- Carries a small range-sensor board at the top of two masts on a school rover, facing forward.
- Datum: the top hole of the right mast; x to the left mast, z up.
- Masts: 8 mm wide, 4.2 mm holes at x = 0 and 32, ending at z = 4. The plate lies on their front faces.
- Sensor board: two M3 holes at x = 18 and 34, z = 11. Its lower edge is at z = 6, and it sits 0.5 mm in front of the plate.
- M4 screw heads on the masts are 7.6 mm across; M3 nuts need room behind the board's holes.
- Load: a board of a few grams, and the tug when its plug is pulled.
- 1,000 a year.

Everything lies in one plane, so this is a flat laser-cut plate in 2 mm 5052, with no bends. It is anodised.

A strip 10 mm high joins the masts. At the left it rises to z = 15 to take the board, which makes an L of 44 x 20 mm. The raised part begins at x = 13 and ends at x = 39, leaving 5 mm from each M3 hole's centre to the side edge.

The board's holes lie 7 mm above the mast tops, so M3 nuts fit behind the plate without touching the left mast. In front, the M4 heads end at z = 3.8, below the board. The strip also has a third M4 hole at x = 16. Corners are rounded by 2 mm.

CAD program (OpenSCAD, mm):

```openscad
// Sensor plate.
// Bridges the tops of the masts, with its origin on the right one's top hole.
// Here y is up (the brief's z), and z points forward from the masts' front faces.

$fn = 96;

GRID = 8;
BEAM_HOLE = 4.2;
M3_HOLE = 3.2;
SHEET = 2;
CORNER = 2;
TIE_ROWS = [160, 168];
MAST_X = [0, 32];
MAST_L = 96;
MAST_FOOT = TIE_ROWS[0] - GRID / 2;
MAST_TOP_HOLE = MAST_FOOT + MAST_L - GRID / 2;
SENSOR_HOLES = [[-GRID, 0], [GRID, 0]];
SENSOR_X = 26;
SENSOR_Z = 259;
eps = 0.01;

// Rounds the outer corners, then the inner ones.
module outline(points, radius) {
    offset(r = -radius) offset(delta = radius)
        offset(r = radius) offset(delta = -radius)
            polygon(points);
}

module hole(d) {
    translate([0, 0, -eps])
        cylinder(d = d, h = SHEET + 2 * eps);
}

module sensor_plate() {
    up = SENSOR_Z - MAST_TOP_HOLE;
    span = MAST_X[1] - MAST_X[0];

    difference() {
        linear_extrude(SHEET)
            outline([
                [-5, -5],
                [span + 7, -5],
                [span + 7, up + 4],
                [SENSOR_X - 13, up + 4],
                [SENSOR_X - 13, 5],
                [-5, 5]
            ], CORNER);

        for (x = [0, span / 2, span])
            translate([x, 0, 0])
                hole(BEAM_HOLE);

        for (p = SENSOR_HOLES)
            translate([SENSOR_X + p[0], up + p[1], 0])
                hole(M3_HOLE);
    }
}

sensor_plate();
```
